The forearm of a welding robot must roll without play, so its pinion works as a sprung pair. This is the driven half, and it carries the other. Distances run from the gearhead's shoulder.

- Gearhead shaft: 14 mm across, 16.5 mm long, with a 5 mm key standing 2 mm proud and an M6 thread in its end for a 23 mm clamping plate.
- Large gear: module 1.5, 81 teeth, profile shift -0.5, centre distance 105 mm. This half has 59 teeth and meshes from 0 to 7 mm.
- Sprung half: same teeth, from 7 to 14 mm, bore 24 mm. It must turn on this part but not slide off.
- Four springs, 8 mm across, 20.5 mm free and 16 mm fitted, lie half in each gear at radius 30 mm. They must drop in slack.
- A 4 mm pin locks the halves during assembly.
- Housing: 96 mm across inside.
- Torque: 33 N m at peak.
- Greased; 4,000 a year.

The teeth see sliding under constant spring force, so I choose 16MnCr5, hobbed and case-hardened, with bore and hub ground afterwards. A shift of +0.5 matches the gear and makes the tips 93 mm across, inside the housing.

The toothed disc is 7 mm thick. Beside it a 23.96 mm hub carries the sprung half. A groove for a standard 24 mm circlip starts at 14 mm, right against that gear, and the part ends at 17 mm. That is 0.5 mm past the shaft, so the plate clamps the pinion.

Four pockets, 22 mm long and 4.2 mm deep, take the springs. They are longer than the free spring, so nothing is under load until the halves are wound. A 2.8 mm floor stays under each pocket, and about 5 mm of rim outside it.

Four reamed 4 mm holes on a 64 mm circle serve the locking pin and a winding spanner. The keyway leaves 1.8 mm under the circlip groove, the thinnest place in the hub.

CAD program (CadQuery, mm):

```python
"""Roll pinion."""

import math
import cadquery as cq

LEAD_IN = 0.5
PLAY = 0.04

MODULE, TEETH, WIDTH, SHIFT, BACKLASH = 1.5, 59, 7, 0.5, 0.08
SCISSOR_SPRING = {"wire": 1.4, "outer": 8, "active_coils": 6, "free_length": 20.5, "fitted_length": 16}
SCISSOR_HUB, SCISSOR_R, SCISSOR_SPRINGS, SCISSOR_WIND = 24, 30, 4, 6
SCISSOR_CLIP, CLIP_LAND = (22.9, 1.3, 1.2), 1.7  # DIN 471 for a shaft of 24: groove, its width, the ring's thickness
LINING_PIN = 4
LINING_CIRCLE = 64
LINING_START = 45
GEARHEAD_SHAFT = 14
GEARHEAD_KEY = (5, 2.3)


def polar(radius, angle):
    return radius * math.cos(math.radians(angle)), radius * math.sin(math.radians(angle))


def tooth_gaps():
    """Involute tooth gaps of 20 degrees, with a tooth on +x."""
    pitch_r, pressure = MODULE * TEETH / 2, math.radians(20)
    base_r, root_r, outer_r = pitch_r * math.cos(pressure), pitch_r + MODULE * (SHIFT - 1.25), TIP_D / 2 + 0.15 * MODULE
    thickness = MODULE * (math.pi / 2 + 2 * SHIFT * math.tan(pressure)) - BACKLASH
    flank = []
    for k in range(5):
        radius = root_r + (outer_r - root_r) * k / 4
        roll = math.acos(min(base_r / radius, 1))
        half_tooth = thickness / (2 * pitch_r) + math.tan(pressure) - pressure - math.tan(roll) + roll
        flank.append(polar(radius, 180 / TEETH - math.degrees(half_tooth)))
    opposite = [(x, -y) for x, y in reversed(flank)]
    gap = (
        cq.Workplane("XY")
        .moveTo(*flank[0])
        .spline(flank[1:], includeCurrent=True)
        .lineTo(outer_r + MODULE, 0)
        .lineTo(*opposite[0])
        .spline(opposite[1:], includeCurrent=True)
        .close()
        .extrude(WIDTH)
        .val()
    )
    return cq.Workplane("XY").polarArray(0, 180 / TEETH, 360, TEETH).eachpoint(lambda loc: gap.moved(loc))


def spring_pockets():
    """Half the room of each scissor spring. Pinion and scissor gear lie face to face, so each bears on one end of it"""
    outer, depth = SCISSOR_SPRING["outer"], SCISSOR_SPRING["outer"] / 2 + 0.2
    pocket = (
        cq.Workplane("XY", origin=(0, 0, WIDTH - depth))
        .center(SCISSOR_R, SCISSOR_WIND / 2)
        .rect(outer + 4.2, SCISSOR_SPRING["fitted_length"] + SCISSOR_WIND)
        .extrude(depth)
        .edges("|Z")
        .fillet(2)
        .val()
    )
    return cq.Workplane("XY").polarArray(0, 0, 360, SCISSOR_SPRINGS).eachpoint(lambda loc: pocket.moved(loc))


TIP_D = MODULE * (TEETH + 2 + 2 * SHIFT)
GROOVE_Z = 2 * WIDTH
PINION_LENGTH = GROOVE_Z + SCISSOR_CLIP[1] + CLIP_LAND

pinion = (
    cq.Workplane("XY")
    .circle(TIP_D / 2)
    .extrude(WIDTH)
    .faces(">Z")
    .workplane()
    .circle((SCISSOR_HUB - PLAY) / 2)
    .extrude(PINION_LENGTH - WIDTH)
    .faces(">Z")
    .edges()
    .chamfer(0.3)
    .faces(">Z")
    .workplane()
    .hole(GEARHEAD_SHAFT)
    .edges("%CIRCLE")
    .edges(cq.selectors.RadiusNthSelector(0))
    .chamfer(LEAD_IN)
)

clip_groove = (
    cq.Workplane("XY", origin=(0, 0, GROOVE_Z))
    .circle(SCISSOR_CLIP[0] / 2 + 3)
    .circle(SCISSOR_CLIP[0] / 2)
    .extrude(SCISSOR_CLIP[1])
)

# for the pin and the winding spanner
lining_holes = (
    cq.Workplane("XY", origin=(0, 0, -1))
    .polarArray(LINING_CIRCLE / 2, LINING_START, 360, SCISSOR_SPRINGS)
    .circle(LINING_PIN / 2)
    .extrude(WIDTH + 2)
)

keyway = cq.Workplane("XY").box(
    GEARHEAD_SHAFT / 2 + GEARHEAD_KEY[1], GEARHEAD_KEY[0], PINION_LENGTH, centered=(False, True, False)
)

result = (
    pinion.cut(clip_groove)
    .cut(spring_pockets())
    .cut(lining_holes)
    .cut(keyway)
    .cut(tooth_gaps())
)
```
